- An upright plate that carries a small belt-driven pusher axis in a laser marker.
- Datum: the carriage's centre at home, on the mounting face; u along the travel, v up.
- Rail: M3 at u -4, 16, 36, 56, v 0. Stop buffers: M3 at u -19.5 and 71.5, v 0.
- Idler: M5 at u -22, v 28. NEMA 17 motor from behind, axis near u 88, v 28 (22 mm pilot, M3 on a 31 mm square). It must slide 3 mm to tension the belt.
- Home sensor: M3 at u 6, v 34 and 54.
- Stands on a floor plate at v -14, with M3 screws from below at u 28 and 98 and 3 mm dowels at u -12 and 84, all 3 mm behind the mounting face.
- Room: housing wall at u -32.5; right of u 26 a gate drive and the wall that carries it need all above v 52.
- Load: 15 N push at a jam, 0.28 kg motor. 200 a year.

Rail, idler and sensor bolt to one face and the motor to the other, so a flat plate is enough. I mill it from 6 mm 6061 tooling plate in one set-up, which puts the rail, idler and motor in line without adjustment, and leave it bare.

Six millimetres comes from the lower edge. The M3 foot threads and the 3 mm dowel holes go into it and keep 1.5 mm of metal on each side. The M3 holes in the face are tapped right through, two diameters of thread. The edge holes are made afterwards in a jig.

The motor's pilot hole and its four screw holes are slots with 3 mm of travel along u, so the belt is tightened by sliding the motor.

The top edge lies at v 49, under the gate drive. Only the left end rises to v 58, because the home sensor's upper screw is at v 54. The inner corner of that step has a 5.5 mm radius for the cutter.

The part in build123d (millimetres):

```python
"""Output plate, drawn lying on its back: x is u + 34 and y is v + 30. The mounting face is z = 6, and the motor's face is z = 0."""

import math
from build123d import *

PLATE = 6
FOOT_H = 10
FLOOR_Z = FOOT_H + PLATE
DOWEL_L = 10
DOWEL_TIGHT = 2.98
OUTPUT_Y, OUTPUT_RAIL_Z = 100, 30  # the block that rides on the carriage runs 2 over the floor plate
OUTPUT_OUTLINE = [(4, FLOOR_Z), (147, FLOOR_Z), (147, 79), (50, 79), (50, 88), (4, 88)]
OUTPUT_FEET, OUTPUT_DOWELS = (62, 132), (22, 118)
BELT_PITCH = 2
MOTOR_TEETH = 20
OUTPUT_BELT_TEETH = 130
MOTOR_SLOT = 3
MOTOR_P = 31
MOTOR_PILOT = 22
RAIL_PITCH = 20
CARRIAGE_L = 29
BUFFER_D = 10
BELT_V = 28
FLAG_V = 44
SLOT_SENSOR_P = 20
HOME_U = 6
OUTPUT = {"at": Location((34, OUTPUT_Y, OUTPUT_RAIL_Z), (90, 0, 0)), "stroke": 52, "idler": -22, "teeth": OUTPUT_BELT_TEETH}
PITCH = {2: 0.4, 3: 0.5, 4: 0.7, 5: 0.8}
CLEAR = {2: 2.4, 3: 3.4, 4: 4.5, 5: 5.5}
LEAD_IN = 0.3
Y = Vector(0, 1, 0)
Z = Vector(0, 0, 1)
DOWN = (Align.CENTER, Align.CENTER, Align.MAX)


def seat(at, out):
    """A place on a face, with z pointing out of it."""
    return Plane(origin=at, z_dir=out).location


def pitch_radius(teeth):
    return teeth * BELT_PITCH / (2 * math.pi)


def belt_centres(first, second, teeth):
    """Distance between two pulleys that a belt of so many teeth fits."""
    r1, r2, centres = pitch_radius(first), pitch_radius(second), teeth
    for _ in range(20):
        lean = math.asin((r1 - r2) / centres)
        centres = (teeth * BELT_PITCH - r1 * (math.pi + 2 * lean) - r2 * (math.pi - 2 * lean)) / (2 * math.cos(lean))
    return centres


def outline(points, radii=()):
    """A polygon whose corners are rounded by the radii, one for each point."""
    with BuildSketch() as shape:
        Polygon(*points, align=None)
        for point, r in zip(points, radii):
            if r:
                fillet(shape.vertices().sort_by_distance((*point, 0))[0], r)
    return shape.sketch if shape.sketch.faces()[0].normal_at().Z > 0 else Sketch([-shape.sketch.face()])


def drilled(places, d, depth):
    with Locations(*places):
        Cylinder(d / 2, depth, align=DOWN, mode=Mode.SUBTRACT)


def tapped(places, d, depth):
    """Blind threads, drilled four pitches deeper."""
    drilled(places, d, depth)
    drilled(places, d - PITCH[d], depth + 4 * PITCH[d])


def reamed(places, d, depth, blind=True):
    """Reamed or bored holes with a lead-in."""
    drilled(places, d, depth)
    if blind:
        drilled(places, round(d) - 0.1, depth + 1)
    with Locations(*places):
        Cone(d / 2, d / 2 + LEAD_IN, LEAD_IN, align=DOWN, mode=Mode.SUBTRACT)


def pair(at, pitch):
    """Two holes along x about a point."""
    return [(at[0] - pitch / 2, at[1]), (at[0] + pitch / 2, at[1])]


def square(at, pitch):
    return [(x, y + v * pitch / 2) for x, y in pair(at, pitch) for v in (-1, 1)]


def about(at, offsets):
    return [(at[0] + u, at[1] + v) for u, v in offsets]


def on(places, z, out=Z):
    return [seat((x, y, z), out) for x, y in places]


DOWEL_DEPTH = DOWEL_L / 2 + 1


def rail_holes(axis):
    count = int((abs(axis["stroke"]) + CARRIAGE_L - 10) // RAIL_PITCH) + 1
    return [(axis["stroke"] / 2 + (k - (count - 1) / 2) * RAIL_PITCH, 0) for k in range(count)]


def buffer_holes(axis):
    """The first stops the carriage at home."""
    reach = math.copysign((CARRIAGE_L + BUFFER_D) / 2, axis["stroke"])
    return [(-reach, 0), (axis["stroke"] + reach, 0)]


def motor_u(axis):
    return axis["idler"] + belt_centres(MOTOR_TEETH, MOTOR_TEETH, axis["teeth"])


def motor_slots(at):
    """A NEMA 17 face that slides along x to tighten its belt; the motor comes from below."""
    with BuildSketch() as slots:
        with Locations(at):
            SlotCenterToCenter(MOTOR_SLOT, MOTOR_PILOT + 0.2)
        with Locations(*square(at, MOTOR_P)):
            SlotCenterToCenter(MOTOR_SLOT, CLEAR[3])
    extrude(slots.sketch, PLATE, mode=Mode.SUBTRACT)


def axis_holes(axis, at):
    """What a pusher axis needs of its plate."""
    sensor = [(HOME_U, FLAG_V + v * SLOT_SENSOR_P / 2) for v in (-1, 1)]
    drilled(on(about(at, rail_holes(axis) + buffer_holes(axis) + sensor), PLATE), 3, PLATE)
    drilled(on(about(at, [(axis["idler"], BELT_V)]), PLATE), 5, PLATE)
    motor_slots((at[0] + motor_u(axis), at[1] + BELT_V))


def edge_holes(places, y, out, thick):
    """Places on the edge of an upright plate."""
    return [seat((x, y, thick / 2), out) for x in places]


with BuildPart() as plate:
    with BuildSketch():
        add(outline(OUTPUT_OUTLINE, [0, 0, 3, 5.5, 3, 3]))
    extrude(amount=PLATE)
    axis_holes(OUTPUT, (OUTPUT["at"].position.X, OUTPUT_RAIL_Z))
    tapped(edge_holes(OUTPUT_FEET, FLOOR_Z, -Y, PLATE), 3, 7)
    reamed(edge_holes(OUTPUT_DOWELS, FLOOR_Z, -Y, PLATE), DOWEL_TIGHT, DOWEL_DEPTH)

result = plate.part
```
